A model car's steering link has to be 29.5 mm long between its ball sockets and adjust by 1.5 mm either way while both ends stay connected. The piece wanted joins the two nylon ends, whose facing ends lie 6.65 mm each side of its middle at the nominal length; each has a plain 1.65 mm hole, 5 mm deep, and no thread. It carries 9.5 N in push and pull, must hold its setting without further parts, is turned by the owner with a small spanner, and works in damp and dust. Make 30,000 a year.

Adjusting with both ends connected calls for a left-hand and a right-hand thread on one rod. They are M2 x 0.4, so one turn changes the link by 0.8 mm. Each forms its own thread in the plain 1.65 mm hole, and the nylon's grip keeps the setting.

The rod is 21.4 mm long. At nominal length 4.05 mm sits in each end, with 0.95 mm of hole to spare, so the link can shorten by 1.9 mm. At 1.5 mm longer, 3.3 mm is still inside each end.

Load hardly matters: 9.5 N on the 1.5 mm thread core is 5 MPa. That leaves free-cutting brass, turned from 3.5 mm hexagon bar, so the spanner flats come with the stock. Nickel plating protects it from damp.

The hexagon is 4 mm long. A groove near one end marks the left-hand thread, so the owner can tell which way to turn.

CAD program (CadQuery, mm):

```python
"""Turnbuckle. Along z, centred; the left-hand thread and its groove lie toward -z."""

import math

import cadquery as cq

EDGE_R = 0.3
ROD_THREAD_D, ROD_NECK_D, ROD_NECK_L, HEX_AF, HEX_L = 2.0, 1.7, 1.4, 3.5, 4.0
MARK_COLLAR, MARK_GROOVE, MARK_GROOVE_D = 0.4, 0.6, 2.9  # marks the left-hand end
ROD_L = 21.4
ROD_THREAD_L = (ROD_L - HEX_L) / 2 - ROD_NECK_L

half, crest, neck = ROD_L / 2, ROD_THREAD_D / 2, ROD_NECK_D / 2

hex_envelope = (
    cq.Workplane("XZ")
    .polyline([
        (0, HEX_L / 2),
        (0, -HEX_L / 2),
        (HEX_AF / 2 - 0.05, -HEX_L / 2),
        (HEX_AF, 0.8 - HEX_L / 2),
        (HEX_AF, HEX_L / 2 - 0.8),
        (HEX_AF / 2 - 0.05, HEX_L / 2),
    ])
    .close()
    .revolve(360, (0, 0, 0), (0, 1, 0))
)
groove = (
    cq.Workplane("XY")
    .workplane(offset=MARK_COLLAR - HEX_L / 2)
    .circle(HEX_AF + 1)
    .circle(MARK_GROOVE_D / 2)
    .extrude(MARK_GROOVE)
)
shank = (
    cq.Workplane("XZ")
    .polyline([
        (0, 0),
        (neck, 0),
        (neck, half - ROD_THREAD_L - 0.3),
        (crest, half - ROD_THREAD_L),
        (crest, half - EDGE_R),
        (crest - EDGE_R, half),
        (0, half),
    ])
    .close()
    .revolve(360, (0, 0, 0), (0, 1, 0))
)

rod = (
    cq.Workplane("XY")
    .workplane(offset=-HEX_L / 2)
    .polygon(6, HEX_AF / math.cos(math.radians(30)))
    .extrude(HEX_L)
    .intersect(hex_envelope)
    .cut(groove)
    .union(shank)
    .union(shank.mirror("XY"))
)

result = rod
```
